Please design the axle for a double gear that hangs under the roof of a small gearbox in a robot hand. We need 60 a year.

Take the roof's underside as zero. The roof is 4.8 mm thick with an M3 thread right through, and another part lies flat on top, so nothing may stand out there. The bronze gear has a 5.00 mm bore, starts 0.05 below the roof and ends 7.00 below it, where its hub is 7.5 across. It must turn freely, in grease, without dropping or rocking.

At the motor's peak the teeth push sideways with up to 71 N at 2.15 mm below the roof and 27 N at 5.75 mm. A pan underneath has an 8 mm hole for the axle's end, and its underside is 8.8 mm below the roof. The axle goes in from below, after the gear.

One turned piece can be axle, retainer and fastener: a shoulder screw. The shoulder is 4.95 mm across and 7.05 long, which gives the gear 0.05 mm of play on its diameter and 0.1 along it. The head, 7 × 1.2 mm, holds the gear's hub and passes the pan's hole. A 0.8 mm slot takes a screwdriver from below.

The M3 thread ends 4.6 mm up, 0.2 short of the roof's top. Under the shoulder a relief 2.3 mm across lets the shoulder seat flat on the roof. Removable threadlocker on the thread keeps the turning gear from working the screw loose.

If both tooth forces pulled the same way, the bending at the roof would be 71 × 2.15 + 27 × 5.75 = 308 N mm. Without the shoulder's help the relief would carry it all, up to the first thread 1.1 mm higher, where (71 + 27) × 1.1 = 108 N mm more comes on: 416 / 1.19 = 350 MPa. Quenched and tempered 42CrMo4 bears that easily, and gives the bronze a hard surface to run on. It is blackened.

The model, in FreeCAD:

```python
"""Cluster stud."""

import FreeCAD as App
import Part
from FreeCAD import Vector

BOSS_Z = 20.2
REDUCTION_LOW = 13.2
STUD_D = 5
STUD_HEAD = 7
STUD_HEAD_T = 1.2
STUD_SLOT = 0.8
STUD_RELIEF = 1.1
STUD_THREAD = 4.6
LEAD_IN = 0.3


def stepped(start, *steps, lead=LEAD_IN):
    """The (radius, z) line of a shaft, from steps (diameter, end), with a chamfer at both ends; lead is negative for a bore."""
    line = []
    for d, end in steps:
        line += [(d / 2, start), (d / 2, end)]
        start = end
    (r0, z0), (r1, z1) = line[0], line[-1]
    return [(r0 - lead, z0), (r0, z0 + abs(lead)), *line[1:-1], (r1, z1 - abs(lead)), (r1 - lead, z1)] if lead else line


def turned(outside):
    """Revolves what lies between the axis and a (radius, z) line, with z rising."""
    corners = [(0, outside[0][1]), *outside, (0, outside[-1][1])]
    points = [Vector(r, 0, z) for r, z in corners]
    face = Part.Face(Part.makePolygon(points + points[:1]))
    return face.revolve(Vector(0, 0, 0), Vector(0, 0, 1), 360)


def stud_line(seat):
    """A shoulder screw, M3, with its shoulder at z = 0 and its head under the gear's seat."""
    head = seat - 0.05 - BOSS_Z
    return stepped(head - STUD_HEAD_T, (STUD_HEAD, head), (STUD_D - 0.05, 0), (2.3, STUD_RELIEF), (3, STUD_THREAD), lead=LEAD_IN)


seat = REDUCTION_LOW

line = stud_line(seat)
screw = turned(line)
slot = Part.makeBox(2 * STUD_HEAD, STUD_SLOT, STUD_SLOT, Vector(-STUD_HEAD, -STUD_SLOT / 2, line[0][1]))

result = screw.cut(slot)
Part.show(result)
```
